Two cable bundles run along the outside of a moving robot and are held at four places. This is the lower half of the holder. A separate upper half closes over it.

Datum: the middle of the holder, with x across the bundles.
- Bundles: 24.5 mm thick at x = −20 and 22.3 mm thick at x = +22. Their axes lie 20 mm above the seat, in the plane where the two halves meet.
- M6 threads in the seat at x = −46.5 and +42.5. The same screws go through both halves.
- The narrowest of the four seats is 21.4 mm wide along the bundles.
- The bundles bend to and fro right beside the holder, millions of times. They must neither slip nor chafe.
- Spatter and dust.
- 1,600 a year, four on each robot.

Slipping and chafing decide the shape. The beds are 24 and 21.8 mm across, half a millimetre smaller than the bundles, so closing the screws grips them. At both ends each bed flares by 1.5 mm at 45°. The flare alone would not stop the chafing: so close to the holder a bundle bends by far less than 45°, so it would bear on the edge where the flare meets the bed and not on the slope. That edge is therefore rounded to a radius of 3 mm, which runs smoothly out of the bed, so the bundle bends over a curve. The round takes 1.2 mm from each end of the bed and leaves 14.5 mm at the full squeeze. The upper half bears on the same bundles, so I have asked its designer for the same 3 mm radius there.

The block is 104 × 20 × 20 mm. The height puts the bundles' axes on the parting plane and leaves 8 mm of metal under the thicker one. The 20 mm width stays inside the narrowest seat. The screw holes are 6.6 mm, clear for M6.

I mill it from 6061-T6 flat bar: the beds and flares need only a simple cut from above, and metal stands up to spatter where a plastic clip would not.

The model, in build123d:

```python
"""Conduit saddle. z = 0 is the plane where the two halves meet; the seat is at z = -20."""

from typing import NamedTuple
from build123d import *

X, Y, Z = Vector(1, 0, 0), Vector(0, 1, 0), Vector(0, 0, 1)


class Holes(NamedTuple):
    """Like holes that go down from a plane: drill, tap, ream, or with a flat bottom spot or bore."""
    at: Plane
    points: list
    d: float
    deep: float
    kind: str = "drill"

    def places(self, down=0):
        return [self.at.location * Pos(x, y, -down) for x, y in self.points]


def facing(origin, way, across=None):
    return Plane(origin, x_dir=across or (Y if abs(way.X) > 0.9 else X), z_dir=way)


CONDUITS, CONDUIT_X = (24, 21.8), (-20, 22)  # the beds squeeze their bundles by 0.5
CLAMP = (104, 20, 20)
CLAMP_SCREWS = [(-46.5, 0), (42.5, 0)]
BED_FLARE, BED_ROUND = 1.5, 3  # the round is where flare and bed meet: a bundle that bends gently bears there
NOSE = 100
ARM_CLAMP = Holes(facing((NOSE, -91, 79), X, Z), CLAMP_SCREWS, 6, 14, "tap")


def plan(corners):
    """A face through corners (x, y) or (x, y, radius)."""
    with BuildSketch() as sketch:
        area = sum(a[0] * b[1] - a[1] * b[0] for a, b in zip(corners, [*corners[1:], corners[0]]))
        Polygon(*[c[:2] for c in (corners if area > 0 else corners[::-1])], align=None)
        for x, y, radius in (c for c in corners if len(c) == 3):
            fillet(sketch.vertices().sort_by_distance((x, y, 0))[0], radius)
    return sketch.face()


def turned(profile, at=Plane.XY):
    """A profile of (radius, height) revolved about a plane's normal."""
    return Solid.revolve(Plane.XZ * plan(profile), 360, Axis.Z).transform_shape(at.reverse_transform)


def mirrored(half):
    """Corners and their mirror images across the x axis."""
    return [*half, *((x, -y, *radius) for x, y, *radius in half[::-1])]


size = CLAMP
bores = zip(CONDUIT_X, CONDUITS)
screws = ARM_CLAMP

with BuildPart() as half:
    Box(*size, align=(Align.CENTER, Align.CENTER, Align.MAX))
    for x, d in bores:
        add(turned(mirrored([(0, size[1] / 2), (d / 2 + BED_FLARE, size[1] / 2), (d / 2, size[1] / 2 - BED_FLARE, BED_ROUND)]), facing((x, 0, 0), Y, Z)), mode=Mode.SUBTRACT)
    with Locations(screws.points):
        Hole(0.55 * screws.d)

result = half.part
```
